- Two of these hold a steering servo above a robot's floor plate, one at each end of its case.
- Datum: floor surface and the middle of the servo's case.
- The servo's ears lie with their underside 27 above the floor. They are 2.5 thick.
- Ear holes and M3 threads in the floor share one pattern: 48 along the case, 10 across.
- The case is 40 long and 20 wide, and passes down between the posts. The servo's shaft, which takes the tie rod's push, stands 10 from the case's middle, toward one post.
- Load: a tie rod may push across the case with 400 N, 50 above the floor. The steering torque peaks at 3 N m.
- Inside a closed, dry bay.
- 600 pieces a year.

A plain block is enough: long M3 screws run through ear and post into the floor, and the post works only in compression. Standard 6061 flat bar of 7.938 x 19.05 mm has the right section, so each post is a 27 mm saw cut with two drilled holes of 3.4 mm, 10 apart.

The thin side lies along the case. With the post's middle 24.1 mm from the case's middle, it leaves 0.13 mm to the case; the holes' play allows that shift.

The 19 mm side lies across, where the tie rod tips the servo: 400 x 50 = 20 N m. The posts don't share this evenly: the shaft stands 10 mm off the case's middle, and the steering torque shifts the push outward by another 3000 / 400 = 7.5 mm. The nearer post so takes up to (24.1 + 17.5) / 48.2 = 86%, or 17.3 N m. Pressed on one edge, it loads its far screw with about 1.1 kN, which an M3 still takes. A narrower bar would bring that edge closer to the screw and load it more.

The part in CadQuery (millimetres):

```python
"""Servo post.

It stands on the floor at z = 0. x runs along the servo's case and y across it, both from the post's own middle.
"""

import cadquery as cq

SIDES = (1, -1)  # left, right
CLEAR = {2: 2.4, 2.5: 2.9, 3: 3.4, 4: 4.5, 5: 5.5, 6: 6.6}  # ISO 273
SERVO_HOLES = (48, 10)
POST_SIZE = (7.938, 19.05)
POST_H = 27

result = (
    cq.Workplane("XY")
    .rect(*POST_SIZE)
    .extrude(POST_H)
    .faces(">Z")
    .workplane(origin=(0, 0, POST_H))
    .pushPoints([(0, side * SERVO_HOLES[1] / 2) for side in SIDES])
    .hole(CLEAR[3])
)
```
